The spindle head of a tool grinder swivels on a slide and is clamped at any angle. This part joins the two.

Heights are from the slide's flat top.
- Slide: three M6 threads at radius 40, at 30°, 150° and 270°, for 25 mm cap screws.
- Head: flat sole at 21, 110 in diameter, with an index line on its rim. A spigot of 49.94 reaches down 15 mm and has a bevelled groove centred at 13.5.
- Clamping: three bevelled pins, 6.6 in diameter, press radially into that groove at 90°, 210° and 330°. Their backs lie at radius 33. M8 screws drive them; one has a hand knob.
- A coupling disc, 25 in diameter, lies under the spigot and slides 3 mm each way across the axis.
- Load: 460 N sideways, 63 mm above the sole.
- The angle must be readable to 2°. Dry, dusty. Number a year: 60.

This is a ring that locates, clamps and shows the angle. I turn it from cored cast-iron bar: iron slides well against the head's sole while it is swivelled, and the core saves boring.

The 50 bore fits the spigot with 0.06 of play and runs right through, so the coupling disc stays free. The ring is 21 high. Its upper 13 mm are 110 in diameter, flush with the head, so scale and index line meet. Below that it is 104.

The load tips the head with 460 x 0.063 = 29 N m. The full 110 face gives a wide base against it, and the pins' bevels draw the head down on it.

Three radial holes start at 6.8 for the pins and continue as M8. The M6 screws sit between them in 11 mm counterbores, 7 deep, so no head rubs on the sole. Marks every 2° run down from the top edge, each fifth one longer.

CAD program (build123d, mm):

```python
"""Swivel seat."""

import math
from dataclasses import dataclass
from functools import cache
from build123d import *

X, Y, Z, ORIGIN = Vector(1, 0, 0), Vector(0, 1, 0), Vector(0, 0, 1), (0, 0, 0)
CUT = Mode.SUBTRACT
TICK_D = 1.5
TICK_DEPTH = 0.15
SWIVEL_TICKS = 180  # 2 degrees each
CAB_H = 840
SHELF_Z = 380
TABLE_X = 219
TABLE_Z = 1003
TABLE_W = 200
STOP_Y = -248
TABLE_LOCK_Y = 75
TABLE_LOCK_Z = 139
CROSS_Y = 190
SWIVEL_X = -12
COLUMN_OFFSET = -46
SWIVEL_PLAY = 0.06
SADDLE_Z = 1202
SADDLE_W = 156
TILT_FACE = 48
REAR_FACE = -85
TILT_LOCK_X = 39
REAR_LOCK_X = -91
COLUMN_KEY = (14, 9, 180)
COLUMN_KEY_FLOOR = 20.5
LOCK_D = 8
LOCK_TAP = 26
WEDGE_L = 10
WEDGE_ANGLE = 30
WEDGE_GROOVE_W = 7
WEDGE_TAP = 16
WEDGE_SLOPE = math.tan(math.radians(WEDGE_ANGLE))
LOCK_PITCH = 1.25
LOOSE = 180
SHOE_BORE = 6.8
SHOE_L = 6
CENTRE_Z = 1190
HEAD_X, HEAD_Y, RELIEF_ANGLE = 212, -65, -45
DECK_Z = 29
RELIEF_TOP = 103
SEAT_TOP = 124
SWIVEL_D = 110
SLIP = 0.03
TAIL_H = CENTRE_Z - TABLE_Z
TAIL_L = 96
CENTRE_D = 12
TAILSTOCK_AT, HEAD_CENTRE_AT, PEG_AT = (150, -130), (250, -20), (200, 90)


def facing(place, way):
    """A frame at place whose z points along way."""
    way = Vector(way)
    return Plane(origin=place, x_dir=Y if abs(way.X) > 0.5 else X, z_dir=way).location


def axis_of(place):
    return Plane(place).z_dir


def polar(r, degrees):
    return r * math.cos(math.radians(degrees)), r * math.sin(math.radians(degrees))


BED = Pos(TABLE_X, 0, CAB_H)
STOP_BLOCK, LOCK_BLOCK = (BED * Pos(TABLE_W / 2, y, 0) for y in (STOP_Y, TABLE_LOCK_Y))
SADDLE = Pos(SWIVEL_X + COLUMN_OFFSET, CROSS_Y, SADDLE_Z)
FIXTURE = Pos(HEAD_X, HEAD_Y, TABLE_Z)
RELIEF = FIXTURE * Rot(0, 0, RELIEF_ANGLE)
HEAD = Pos(HEAD_X, HEAD_Y, CENTRE_Z)
TAILSTOCK, HEAD_CENTRE, PEG = (Pos(*place, SHELF_Z) for place in (TAILSTOCK_AT, HEAD_CENTRE_AT, PEG_AT))


def figure(plane, outline):
    """A sketch through corners of (u, v), or (u, v, size): a positive size rounds the corner, a negative one chamfers it."""
    with BuildSketch(plane) as section:
        with BuildLine():
            Polyline([p[:2] for p in outline], close=True)
        make_face()
        for u, v, size in (p for p in outline if len(p) == 3 and p[2]):
            corner = section.vertices().sort_by_distance((u, v, 0))[0]
            if size > 0:
                fillet(corner, size)
            else:
                chamfer(corner, -size)
    return section.sketch


def turned(profile, at=ORIGIN, way=Z, mode=Mode.ADD, arc=(0, 360)):
    """A closed outline of (r, z) revolved about way."""
    frame = Plane(facing(at, way) * Rot(0, 0, arc[0]))
    revolve(figure(Plane(frame.origin, frame.x_dir, -frame.y_dir), profile), Axis(frame.origin, frame.z_dir), arc[1] - arc[0], mode=mode)


def boss(d, places, way, length, mode=Mode.ADD):
    with Locations(*[facing(p, way) for p in places]):
        Cylinder(d / 2, length, align=(Align.CENTER, Align.CENTER, Align.MIN), mode=mode)


def drill(d, places, way, depth):
    boss(d, places, way, depth, CUT)


def reamed(d, place, way, depth, through=True):
    """A fitting bore, with a lead-in at each open end."""
    r, lead = d / 2, 0.5
    far = [(r, depth - lead), (r + lead, depth)] if through else [(r, depth)]
    turned([(0, 0), (r + lead, 0), (r, lead), *far, (0, depth)], place, way, CUT)


def hexagon(flats, place, way, length, mode=Mode.ADD):
    with BuildSketch(Plane(facing(place, way))) as section:
        RegularPolygon(flats / 2, 6, major_radius=False)
    extrude(section.sketch, length, dir=way, mode=mode)


def ticks(d, count, place, way, length=3.5):
    """Graduations on a rim, from the edge at place along way; each fifth is longer."""
    frame = facing(place, way)
    for marks, reach in (([k for k in range(count) if k % 5], length), (range(0, count, 5), length + 2)):
        if marks:
            drill(TICK_D, [(frame * Pos(*polar((d + TICK_D) / 2 - TICK_DEPTH, 360 * k / count))).position for k in marks], way, reach)


def both(half, middle=0):
    return middle - half, middle + half


@dataclass
class Swivel:
    """A dovetailed spigot that stands on a face at at. Wedges bear on the dovetail, so far from that face, and draw the two faces together.

    The first of sides has the lock knob."""
    d: float
    length: float
    groove: float
    at: Vector
    way: Vector
    sides: tuple

    @property
    def root(self):
        return (self.d - SWIVEL_PLAY) / 2 - WEDGE_GROOVE_W * WEDGE_SLOPE

    def spigot(self):
        r, (near, far) = (self.d - SWIVEL_PLAY) / 2, both(WEDGE_GROOVE_W / 2, self.groove)
        turned([(0, 0), (r, 0), (r, near), (self.root, near), (r, far), (r, self.length, -0.5), (0, self.length)], self.at, self.way)

    def socket(self):
        reamed(self.d, self.at, self.way, self.length + 0.5, through=False)

    def wedges(self, frame):
        """The place of each wedge's back, with z pointing outward."""
        across, back = Plane(facing(ORIGIN, -self.way)), self.root + WEDGE_GROOVE_W / 2 * WEDGE_SLOPE + WEDGE_L
        outs = [across.from_local_coords(polar(1, side)) for side in self.sides]
        return [frame * Plane(self.at + self.way * self.groove + out * back, self.way, out).location for out in outs]


def lock_hole(name):
    """The holes of a lock knob and its wedge screws: the thread lies next to the point, and the rest is clear."""
    for k, (point, out) in enumerate(lock_axes(name)):
        if name in (*SHOD_LOCKS, *WEDGES):
            drill(SHOE_BORE, [point], -out, WEDGE_L if name in WEDGES else SHOE_L + 2)
        drill(LOCK_D, [point - out * (2 * LOCK_PITCH if name in WEDGES else 1)], out, SADDLE_W)
        drill(CLEARANCE[LOCK_D], [point + out * (WEDGE_TAP if k else LOCK_TAP)], out, SADDLE_W)


CAP_HEAD = {3: (5.5, 2.5), 4: (7, 3), 5: (8.5, 4), 6: (10, 5), 8: (13, 6), 10: (16, 8)}  # head, key
CLEARANCE = {3: 3.4, 3.5: 4, 4: 4.5, 5: 5.5, 6: 6.6, 8: 9, 10: 11, 12: 13.5}
HEXAGON = {4: (7, 3.2, 2.8), 5: (8, 4.7, 3.5), 6: (10, 5.2, 4), 8: (13, 6.8, 5.3), 10: (16, 8.4, 6.4), 12: (18, 10.8, 7.5), 16: (24, 14.8, 10)}  # flats, nut, head
ROUND_HEAD = {3: (5.6, 2.4), 3.5: (6.6, 2.9), 4: (8, 3.1), 5: (9.5, 2.75), 6: (10.5, 3.3), 8: (14, 4.4)}


@cache
def make_screw(kind, d, length):
    with BuildPart() as screw:
        if kind == "TAPPING":
            turned([(0, 0), (d / 2, 0), (d / 2, 0.8 * d - length), (0.35, -length), (0, -length)])
        else:
            turned([(0, 0), (d / 2, 0), (d / 2, 0.5 - length), (d / 2 - 0.5, -length), (0, -length)])
        if kind == "ISO4762":
            head, key = CAP_HEAD[d]
            turned([(0, 0), (head / 2, 0), (head / 2, 0.9 * d), (0.45 * head, d), (0, d)])
            hexagon(key, (0, 0, d), -Z, 0.55 * d, CUT)
        elif kind == "ISO4017":
            hexagon(HEXAGON[d][0], ORIGIN, Z, HEXAGON[d][2])
        elif kind == "ISO4026":
            hexagon(d / 2, ORIGIN, -Z, 0.5 * d, CUT)
        else:
            head, high = ROUND_HEAD[d]
            rim = (0.15 if kind == "ISO7380" else 0.45) * high
            turned([(0, 0), (head / 2, 0), (head / 2, rim), (0.38 * head, (rim + 2 * high) / 3), (0.22 * head, high), (0, high)])
            hexagon(0.6 * d, (0, 0, high), -Z, 0.6 * high, CUT)
    return screw.part


@dataclass
class Screws:
    """A pattern of like screws: places are under the heads, way is where the shanks point."""
    kind: str
    d: float
    length: float
    places: list
    way: Vector

    def moved(self, frame):
        """The same screws as seen from another frame."""
        return Screws(self.kind, self.d, self.length, [(frame * Pos(p)).position for p in self.places], (frame * Pos(self.way)).position - frame.position)

    @property
    def hole(self):
        return CLEARANCE[self.d]

    @property
    def counterbore(self):
        return math.ceil(CAP_HEAD[self.d][0] + 1)

    @property
    def tips(self):
        return [Vector(p) + self.way * self.length for p in self.places]

    def clear(self, sink=0, depth=None, corner=0):
        drill(self.hole, self.places, self.way, depth or self.length)
        for place in self.places if sink else ():
            turned([(0, 0), (self.counterbore / 2, 0, corner), (self.counterbore / 2, sink), (0, sink)], place, -self.way, CUT)

    def tap(self, beyond=3):
        drill(round(0.77 * self.d, 1) if self.kind == "TAPPING" else self.d, self.places, self.way, self.length + beyond)

    def at(self, frame=Location()):
        return [frame * facing(p, -self.way) * make_screw(self.kind, self.d, self.length) for p in self.places]

    def under(self, frame, grip, piece):
        """A nut or washer on each shank, grip from the head."""
        return [frame * facing(Vector(p) + self.way * grip, self.way) * piece for p in self.places]

    @property
    def name(self):
        return f"{self.kind} {'' if self.kind == 'TAPPING' else 'M'}{self.d:g}x{self.length:g}"


CAP = "ISO4762"
SEAT_SCREWS = Screws(CAP, 6, 25, [(*polar(40, a), SEAT_TOP - 7) for a in (30, 150, 270)], -Z)
TILT_SWIVEL = Swivel(60, 16, TILT_FACE - TILT_LOCK_X, X * TILT_FACE, -X, (90, 210, 330))
REAR_SWIVEL = Swivel(64, 12, REAR_FACE - REAR_LOCK_X, X * REAR_FACE, -X, (90, 285))
RELIEF_SWIVEL = Swivel(60, 13, 7, Z * DECK_Z, -Z, (105, 225, 345))
HEAD_SWIVEL = Swivel(50, 15, 7.5, Z * (SEAT_TOP + TABLE_Z - CENTRE_Z), -Z, (90, 210, 330))
WEDGES = {"tilt lock": TILT_SWIVEL.wedges(SADDLE), "rear lock": REAR_SWIVEL.wedges(SADDLE), "relief lock": RELIEF_SWIVEL.wedges(FIXTURE),
          "head lock": HEAD_SWIVEL.wedges(HEAD * Rot(0, 0, RELIEF_ANGLE))}
LOCKS = {"height lock": (SADDLE * facing((0, COLUMN_KEY_FLOOR + COLUMN_KEY[1] + SHOE_L, 0), Y), "saddle", "Saddle", SADDLE),
         "tilt lock": (WEDGES["tilt lock"][0], "saddle", "Saddle cap", SADDLE),
         "rear lock": (WEDGES["rear lock"][0], "rear bracket", "Rear bracket", SADDLE),
         "relief lock": (WEDGES["relief lock"][0], "fixture", "Fixture base", FIXTURE),
         "head lock": (WEDGES["head lock"][0], "relief slide", "Swivel seat", RELIEF * Pos(0, 0, RELIEF_TOP)),
         "table lock": (LOCK_BLOCK * facing((SHOE_L + LOCK_PITCH * LOOSE / 360, 0, TABLE_LOCK_Z), X), "frame", "Lock block", LOCK_BLOCK),
         "centre lock": (TAILSTOCK * facing(((CENTRE_D - SLIP) / 2 + SHOE_L, -TAIL_L / 4, TAIL_H), X), "frame", "Tailstock", TAILSTOCK)}
SHOD_LOCKS = ("height lock", "table lock", "centre lock")


def lock_axes(name):
    """The point and the way out of a lock knob, and of its wedge screws, in the piece that they screw into."""
    knob, *_, frame = LOCKS[name]
    return [((frame.inverse() * place).position, axis_of(frame.inverse() * place)) for place in WEDGES.get(name, [knob])]


r, bore, top = SWIVEL_D / 2, HEAD_SWIVEL.d / 2, SEAT_TOP - RELIEF_TOP
with BuildPart() as seat:
    turned([(bore, 0, -0.5), (r - 3, 0, -0.5), (r - 3, 8), (r, 8, -0.5), (r, top), (bore, top, -0.5)])
    lock_hole("head lock")
    SEAT_SCREWS.moved(Pos(0, 0, -RELIEF_TOP)).clear(sink=7)
    ticks(SWIVEL_D, SWIVEL_TICKS, (0, 0, top), -Z, 2)

result = seat.part
```
